- Closes the battery bay in the crown of a hand-held pipette. The user opens it with finger and thumb, without tools.
- Axes: u toward the crown, y across, w toward the keys.
- Opening in the housing: from u = 24.5 through the crown, w = -13.8 to -4.6, across the end and both sides.
- Outer skin to continue: about 41 mm wide at u = 24.5 and 38 mm near the crown, which ends at about u = 42.4 in an arc of 62 mm radius.
- Catches available: a window in each side wall, u = 17.5 to 22.5, 5.4 mm high about w = -8, cut outward from y = 17.2. The wall's inner face between window and opening is at about y = 18.0 to 18.6.
- Battery: 25 x 25 x 8 mm, 10 g, end face at u = 38.2.
- Bay walls: outer faces near y = ±13.9, ending at u = 36.9 below about w = -8.8; above that the ends slope back to about u = 33.9 at w = -4.6.
- Wiped with 70% ethanol; 10,000 a year.

The door has to spring open under a pinch and match the housing, so it is a U-shaped shell moulded in PC-ABS, 2 mm thick, with 0.15 mm of play at the opening's inner edge.

Its two arms run back along the head's sides. Each continues as a tongue 4.8 mm wide that ends in a barb. The barb's ramp slides in under the housing wall, and its square face catches the window's edge with 0.05 mm of play. Squeezing the arms bends both barbs inward. Three grooves on each arm, 0.3 mm deep, show where to grip.

Two inner ribs, 1.1 mm thick, do two jobs. Their middle stands at u = 38.3, 0.1 mm behind the battery, and keeps it in place. Their ends reach past the ends of the bay's walls on the outside, by 3 mm on the rib farther from the keys and by about 1.5 mm on the other, so the door can shift only about 0.3 mm sideways.

The part in CadQuery (millimetres):

```python
"""Battery door. In the head's axes. Its ribbed arms are squeezed to free the barbs."""

from math import cos, hypot, radians, sin, tan
import cadquery as cq

PLAY = 0.15
SEAM, KNEE, LEAN = 3, 246, 35  # the seam runs along the handle, then leans back with the head
HEAD = cq.Plane((KNEE, 0, SEAM), (cos(radians(LEAN)), 0, -sin(radians(LEAN))), (sin(radians(LEAN)), 0, cos(radians(LEAN))))
ROWS = [  # x, half width, back and its fullness
    (128, 11.5, -11, 0.15), (136, 11.8, -11.3, 0.15), (144, 12.3, -11.7, 0.1),
    (152, 13, -12.3, 0.05), (160, 13.6, -13, 0), (168, 14.2, -13.7, 0),
    (176, 14.6, -14.3, 0), (184, 14.8, -14.7, 0), (192, 14.9, -15, 0),
    (200, 14.9, -15, 0), (208, 14.9, -14.5, 0), (216, 15.4, -13.8, 0),
    (224, 17.2, -14.3, 0.1), (232, 19.8, -18.8, 0.3), (240, 21.3, -24.5, 0.4),
    (248, 21.5, -29.5, 0.45), (256, 21.2, -32.5, 0.5), (264, 20.5, -34.3, 0.55),
    (272, 19.6, -35, 0.65), (280, 18.5, -35, 0.65), (288, 17.2, -35, 0.65)]
GROOVE = 0.3
CROWN, CROWN_R, CROWN_LEAN = 41.5, 62, 6
CROWN_EDGE = 3.5
CELL_U = 25.7
CELL_SIZE = (25, 25, 8)
BAY_Y = 13.35
BAY_END = 36.9
RIB_T = 1.1
DOOR_U, DOOR_TOP, DOOR_BOTTOM, DOOR_WALL = 24.5, -4.6, -13.8, 2
LATCH_U, LATCH_W, LATCH_L, LATCH_H, BARB_Y = 20, -8, 5, 5.4, 19.1


def seam(x):
    """Z of the seam at x."""
    return min(SEAM, SEAM - (x - KNEE) * tan(radians(LEAN)))


def arch(x, half, base, top, full):
    """Half of the body's outline at x: an ellipse at fullness 0, nearly square at 1."""
    blend = [(1, 0), (0.993 - 0.015 * full, 0.21 + 0.39 * full), (0.86 + 0.11 * full, 0.63 + 0.34 * full), (0.33 + 0.22 * full, 1.016 - 0.015 * full)]
    p = [cq.Vector(x, half * a, base + (top - base) * b) for a, b in blend + [(-a, b) for a, b in blend[::-1]]]
    # points of the uniform cubic B-spline with poles p, at its knots
    points = [
        p[0],
        p[1] * (1 / 4) + p[2] * (7 / 12) + p[3] * (1 / 6),
        p[2] * (1 / 6) + p[3] * (2 / 3) + p[4] * (1 / 6),
        p[3] * (1 / 6) + p[4] * (2 / 3) + p[5] * (1 / 6),
        p[4] * (1 / 6) + p[5] * (7 / 12) + p[6] * (1 / 4),
        p[7],
    ]
    return cq.Edge.makeSpline(
        points,
        tangents=[(p[1] - p[0]) * 3, (p[7] - p[6]) * 3],
        parameters=[0.0, 1.0, 2.0, 3.0, 4.0, 5.0],
        scale=False,
    )


def body(inset=0.0):
    """The solid rear half of handle and head, inset from its skin, in the head's axes."""
    sections = []
    for before, row, after in zip(ROWS[:1] + ROWS, ROWS, ROWS[1:] + ROWS[-1:]):
        wide, high = (inset * hypot(1, (after[i] - before[i]) / (after[0] - before[0])) for i in (1, 2))
        curve = arch(row[0], row[1] - wide, seam(row[0]) + 1.5, row[2] + high, row[3])
        sections.append(cq.Wire.assembleEdges([curve, cq.Edge.makeLine(curve.endPoint(), curve.startPoint())]))
    loft = cq.Solid.makeLoft(sections).moved(cq.Location(HEAD).inverse)
    crown = (
        cq.Workplane(cq.Plane((-CROWN_R, 0, -70), (0, 1, 0), (0, 0, 1)))
        .circle(CROWN_R - inset)
        .extrude(120)
        .rotate((0, 0, 0), (0, 1, 0), -CROWN_LEAN)
        .translate((CROWN, 0, 0))
    )
    beyond = cq.Workplane("XY", origin=(20, 0, -50)).box(60, 80, 70, centered=(False, True, False)).cut(crown)
    half = cq.Workplane(obj=loft).cut(beyond)
    if not inset:
        half = half.faces("%CYLINDER").edges(cq.selectors.LengthNthSelector(-1)).fillet(CROWN_EDGE)
    return half


# two ribs back the battery and straddle the bay's walls
backing = (
    cq.Sketch()
    .push([(BAY_END - 3 + 12 / 2, 0)])
    .rect(12, 40)
    .reset()
    .push([(CELL_U, 0)])
    .trapezoid(2 * BAY_Y + 8.8, CELL_SIZE[0] + 0.2, 82, angle=-90, mode="s")
    .reset()
)
rib = cq.Workplane("XY", origin=(0, 0, LATCH_W - RIB_T / 2)).placeSketch(backing).extrude(RIB_T)
door = rib.translate((0, 0, 1.3)).union(rib.translate((0, 0, -1.3))).intersect(body(1.0))

door_room = (
    cq.Workplane("XZ", origin=(0, 80, 0))
    .polyline([
        (DOOR_U + PLAY, DOOR_BOTTOM + PLAY), (50, DOOR_BOTTOM + 3 * PLAY),
        (50, DOOR_TOP - 3 * PLAY), (DOOR_U + PLAY, DOOR_TOP - PLAY),
    ])
    .close()
    .extrude(160)
)
door = door.union(body().intersect(door_room).cut(body(DOOR_WALL)))

ribs = cq.Workplane("XY", origin=(29.6, 0, -8.4)).rarray(3, 1, 3, 1).box(1.2, 60, 5.2)
door = door.cut(ribs.cut(body(GROOVE)))

catch = LATCH_U + LATCH_L / 2 - 0.05
tongue = (  # latch tongues
    cq.Workplane("XY", origin=(0, 0, LATCH_W - (LATCH_H / 2 - 0.3)))
    .polyline([
        (catch - 4, 16.5), (38.9, 15.9), (37.8, 17.4), (DOOR_U + PLAY, 18.7), (DOOR_U + PLAY, 17.8),
        (catch, 17.9), (catch, BARB_Y), (catch - 0.8, BARB_Y), (catch - 4, 17.6),
    ])
    .close()
    .extrude(LATCH_H - 0.6)
)
door = door.union(tongue).union(tongue.mirror("XZ"))

result = door
```
